Four motors hang from this flat airframe piece, and a camera unit floats above it. Datum: aircraft centre, nose to -y.

1. Motors at x ±28.57, y ±28.57: three M1.4 screws on a 6.6 mm circle, one pointing outward. A shaft end with a 3 mm clip turns in the middle.
2. Each motor pulls up with 1.3 N.
3. Frame screws, M2: plain at (±18.03, 0); at (0, ±18.03) press nuts with 3 mm knurled shanks.
4. Press-in pins with 1.2 mm shanks at (±15.5, 2.7).
5. Rubber mounts with 2.8 mm necks and 4.6 mm lips at (±7.3, -17.8) and (±7.3, 23).
6. Keep clear: x within ±12 ahead of y -22, where the camera swings; x 12 to 16, y 20 to 23 on both sides.
7. Cover little of the 45 mm propeller circles below.
8. 20,000 a year, at low cost.

A flat piece with many accurate holes suits drilled and routed sheet. Carbon laminate would be stiffer; woven glass-epoxy costs less and is strong enough here.

- Thickness is the stock 1.6 mm. Arms are 4.6 mm wide to keep the air path open. From hub edge to motor is 25 mm, so the root sees 1.3 x 25 / 1.96 = 17 MPa. At 20 GPa the arm alone bends 0.2 mm.
- Side braces, 2.4 mm wide, join front and rear arms. Front and rear stay open, which gives the camera its room.
- Motor pads have three lobes that follow the screws. The 4 mm centre hole clears the clip by 0.5 mm all round.
- Holes for nuts and pins are 0.05 mm under their shanks, for grip.
- Small ears carry the rubber mounts and end short of the clear zones.
- Outside corners and crotches are rounded, so a router can cut the inner ones and they do not start cracks.

The model, in build123d:

```python
"""Plate. z = 0 is its underside."""

from math import radians, sqrt, tan
from build123d import *

WHEELBASE = 80.8
ARM = WHEELBASE / 2
STACK = 25.5  # square hole pattern of flight board and transmitter
POST = STACK / sqrt(2)  # the board is turned 45 degrees, so its holes lie on x and y
PLATE_T = 1.6  # the laminate's stock thickness
ARM_W = 4.6
BRACE_X, BRACE_W = 30.5, 2.4
HUB_SIDE, HUB_R = 30.8, 2.7
HUB_WINDOW, HUB_WINDOW_CUT = 23, 13
MOTOR_PCD = 6.6  # three M1.4, the 11xx motor mount
PAD_R, PAD_LOBE, PAD_NECK = 1.8, (-2.3, 5.3), -5.1  # along and across the arm, from the rotor axis
SHAFT_HOLE_D, MOTOR_HOLE_D, FRAME_HOLE_D = 4, 1.5, 2.2
SIDE_POSTS, END_POSTS = ((POST, 0), (-POST, 0)), ((0, POST), (0, -POST))  # the video set covers the end posts, so their screws go in from below
NUT_SHANK_D = 3
PINS = ((15.5, 2.7), (-15.5, 2.7))
PIN_SHANK_D = 1.2
PLATE_GRIP = 0.05  # of its holes on pins and nuts
PLATE_FILLET, CROTCH_R = 1.2, 1.4
EAR_R = 3
DAMPERS = ((7.3, -17.8), (-7.3, -17.8), (7.3, 23), (-7.3, 23))
DAMPER_NECK = 2.8


def both_sides(half):
    """A closed outline from its left half."""
    return [*half, *[(-x, y) for x, y in reversed(half)]]


def near(shapes, *places):
    """Of vertices, the nearest to each place."""
    return [shapes.sort_by_distance(place)[0] for place in places]


on_arm = lambda along, across: tuple(Vector(ARM + along, across).rotate(Axis.Z, 45))[:2]
edge, hub, tip = ARM_W / sqrt(2), HUB_SIDE / sqrt(2), MOTOR_PCD / 2 + 2 * PAD_R
ear_x, brace_out, brace_in = DAMPERS[0][0] + EAR_R, BRACE_X + BRACE_W / 2, BRACE_X - BRACE_W / 2
tip_x = on_arm(tip, 0)[0]
rear = [((brace_out, tip_x - (tip_x - brace_out) / tan(radians(15))), 6), (on_arm(tip, 0), PAD_R), (on_arm(*PAD_LOBE), PAD_R),
        (on_arm(PAD_NECK, ARM_W / 2), PLATE_FILLET), ((ear_x, ear_x + edge), PLATE_FILLET)]
front = [((x, -y), r) for (x, y), r in reversed(rear)]
left = [((ear_x, DAMPERS[0][1] - EAR_R), EAR_R), *front, *rear, ((ear_x, DAMPERS[2][1] + EAR_R), EAR_R)]
bay = [((brace_in, brace_in - edge), CROTCH_R), (((hub + edge) / 2, (hub - edge) / 2), PLATE_FILLET)]
bay += [((hub, 0), HUB_R), *[((x, -y), r) for (x, y), r in reversed(bay)]]
with BuildPart() as plate:
    with BuildSketch() as outline:  # arms, three-lobed motor pads, side braces, ears for the dampers
        Polygon(*both_sides([p for p, _ in left]), align=None)
        for side in (1, -1):
            Polygon(*[(side * x, y) for (x, y), _ in bay][::side], align=None, mode=Mode.SUBTRACT)
        for (x, y), radius in left + bay:
            fillet(near(outline.vertices(), (x, y), (-x, y)), radius)
    extrude(amount=PLATE_T, dir=(0, 0, 1))
    with BuildSketch() as window:
        Rectangle(HUB_WINDOW, HUB_WINDOW, rotation=45)
        Rectangle(2 * HUB_WINDOW_CUT, 2 * HUB_WINDOW_CUT, mode=Mode.INTERSECT)
        fillet(window.vertices(), 2 * PLATE_FILLET)
    extrude(amount=PLATE_T, mode=Mode.SUBTRACT)
    with PolarLocations(ARM, 4, 45):
        Hole(SHAFT_HOLE_D / 2)
        with PolarLocations(MOTOR_PCD / 2, 3):
            Hole(MOTOR_HOLE_D / 2)
    with Locations(*SIDE_POSTS):
        Hole(FRAME_HOLE_D / 2)
    with Locations(*END_POSTS):
        Hole((NUT_SHANK_D - PLATE_GRIP) / 2)
    with Locations(*PINS):
        Hole((PIN_SHANK_D - PLATE_GRIP) / 2)
    with Locations(*DAMPERS):
        Hole(DAMPER_NECK / 2)

result = plate.part
```
